Five X-ray tube heads sit side by side between two crown plates, each aimed at a common axis. This part carries one head and sets its aim. Datum: the beam's centre, and the face that the head stands on.

- Crown plates: inner faces 88 to each side. Two M5 screws come through each, 22 either side of centre and 5 below the face.
- Head: about 5 kg, 90 wide, held by four M5 screws from below at ±30 along the tube and ±37 across. It comes off upward.
- Beam cone: body 46, flange 54 x 4, and above that a spigot, 38 across and 3.9 high, that enters the head and centres it. It goes in from above, its flange flush, and the head rests on it.
- Below: two M4 posts at ±42 along the tube, and a field limiter on M4 screws at (30, 22) and (-30, -22).
- The next heads stand at 6 degrees. Ten below the face, the pitch is about 99.
- The whole tilts by 18 degrees each way. 600 a year.

With only 5 kg to carry, the threads decide the thickness. The crown plates' M5 screws enter the edges, and 10 mm leaves 2.5 mm of metal on either side of each. Aluminium keeps weight out of the crown, where every gram has to be tilted.

It is a flat rectangle, 176 x 90, cut by laser and then drilled. The laser leaves a 10 mm edge a tenth or two out of square, so the two ends, which the plates bear on, are cut with a little over and milled to 176. The 176 fills the space between the plates, so the screws pull them up square, and their holes alone set the aim. At 90 wide it leaves about 9 mm to the next seat.

One other feature needs milling: a recess of 54.2, 4 deep, round a 46.1 hole. The laser cuts the hole a little under, and it is milled out with the recess, since the cone's body has only 0.1 of play in it. The cone drops in with its flange flush, centred by its body, and the head keeps it in without screws of its own. Flange and recess are both 4, so it is held captive, not clamped. The head's four holes are plain 5.5, because its screws come from below; everything that hangs underneath gets M4 threads straight in the plate.

The part in CadQuery (millimetres):

```python
"""Tube seat. The origin is the tube's focus, 45 above the face that the head stands on; x runs along the tube."""

import cadquery as cq

SEAT_PLAY = 0.1
CROWN_X = 88
SEAT_T = 10
SEAT_W = 90
CASE_Z = (-45, 84)
COLLIMATOR_D = 46
COLLIMATOR_FLANGE = 54
COLLIMATOR_LIP = 4
PITCH = {3: 0.5, 4: 0.7, 5: 0.8, 6: 1, 8: 1.25, 10: 1.5, 12: 1.75}
CLEAR = {3: 3.4, 3.5: 3.9, 4: 4.5, 5: 5.5, 6: 6.6, 8: 9, 10: 11}
SIDES = (1, -1)


def corners(x, y):
    return [(a * x, b * y) for a in SIDES for b in SIDES]


SEAT_LOW = CASE_Z[0] - SEAT_T
CASE_SCREWS = corners(30, 37)
SEAT_SCREWS = [(s, t * 22) for s in SIDES for t in SIDES]
WINDOW_POSTS = [(s * 42, 0) for s in SIDES]
SHUTTER_SCREWS = [(s * 30, s * 22) for s in SIDES]


def tapped(size, depth):
    """A blind thread with its core hole and the drill's point."""
    core, end = size - PITCH[size], depth + 2 * PITCH[size]
    return (
        cq.Workplane("XZ")
        .polyline([(0, 1), (size / 2, 1), (size / 2, -depth), (core / 2, -depth), (core / 2, -end), (0, -end - 0.3 * core)])
        .close()
        .revolve(360, (0, 0), (0, 1))
    )


def make_tube_seat():
    seat = (
        cq.Workplane("XY", origin=(0, 0, SEAT_LOW))
        .box(2 * CROWN_X, SEAT_W, SEAT_T, centered=(True, True, False))
        .faces(">Z")
        .workplane(origin=(0, 0, 0))
        .cboreHole(COLLIMATOR_D + SEAT_PLAY, COLLIMATOR_FLANGE + 2 * SEAT_PLAY, COLLIMATOR_LIP)
        .pushPoints(CASE_SCREWS)
        .hole(CLEAR[5])
        .pushPoints(WINDOW_POSTS + SHUTTER_SCREWS)
        .hole(4)
    )
    thread = tapped(5, 10)
    for side, y in SEAT_SCREWS:
        seat = seat.cut(
            thread.rotate((0, 0, 0), (0, 1, 0), side * 90).translate((side * CROWN_X, y, SEAT_LOW + SEAT_T / 2))
        )
    return seat


result = make_tube_seat()
```
